- Sits between a spring and the adjusting knob of a thread tensioner, and holds the knob at its setting while the table shakes.
- Stud: 5 mm, with a slit 1.5 mm wide across it. The washer must follow the knob 5.6 mm up and down without turning.
- Spring below: 12.6 mm outside, 10.8 mm inside, pushing up with 0.5 to 5.5 N.
- Knob face above: a ring from 6.4 to 10.7 mm across, with twelve radial notches, 1.3 mm wide at the mouth and 0.4 mm deep.
- The knob's skirt leaves 16 mm across.
- The knob is turned by hand and should click.
- Quantity: 20,000 a year.

The spring already presses this washer against the knob, so two raised pips are enough to make a detent. They are 0.3 mm high with 45° flanks, 4.6 mm from the axis, within the knob's ring. Twelve notches give a click every 30°.

To resist the clicks the washer has to be held by the stud. Two windows leave a bar 1 mm wide across the 5.3 mm hole. The bar runs in the 1.5 mm slit with 0.25 mm of play a side, so the washer slides freely but can't turn.

The outside is 13.5 mm. That covers the 12.6 mm spring and clears the skirt by more than 1 mm.

DC01 sheet of 0.5 mm takes the embossed pips easily. A two-station die punches the windows and raises the pips, then blanks the outline. Zinc keeps off rust.

The part in build123d (millimetres):

```python
"""Stop washer."""

from build123d import *

UP = (Align.CENTER, Align.CENTER, Align.MIN)
STUD_HOLE = 5.3
STOP_D, STOP_T, STOP_BAR, STOP_HOLE_R = 13.5, 0.5, 1, 1.8
PIP_X = 4.6
PIP_D = 0.6
PIP_H = 0.3


def rounded(corners):
    """A face from (x, y, radius) corners, counter-clockwise."""
    with BuildSketch() as face:
        Polygon(*[c[:2] for c in corners], align=None)
        for x, y, radius in corners:
            if radius:
                fillet(face.vertices().sort_by_distance((x, y, 0))[0], radius)
    return face.sketch


STOP_WINDOW = [(STUD_HOLE / 2, STOP_BAR / 2, 0.2), (STUD_HOLE / 2, STUD_HOLE / 2, STOP_HOLE_R),
               (-STUD_HOLE / 2, STUD_HOLE / 2, STOP_HOLE_R), (-STUD_HOLE / 2, STOP_BAR / 2, 0.2)]

with BuildPart() as part:
    with BuildSketch():
        Circle(STOP_D / 2)
        with PolarLocations(0, 2):
            add(rounded(STOP_WINDOW), mode=Mode.SUBTRACT)
    extrude(amount=STOP_T)
    for z, mode in ((STOP_T, Mode.ADD), (0, Mode.SUBTRACT)):
        with Locations((-PIP_X, 0, z), (PIP_X, 0, z)):
            Cone(PIP_D / 2 + PIP_H, PIP_D / 2, PIP_H, align=UP, mode=mode)

result = part.part
```
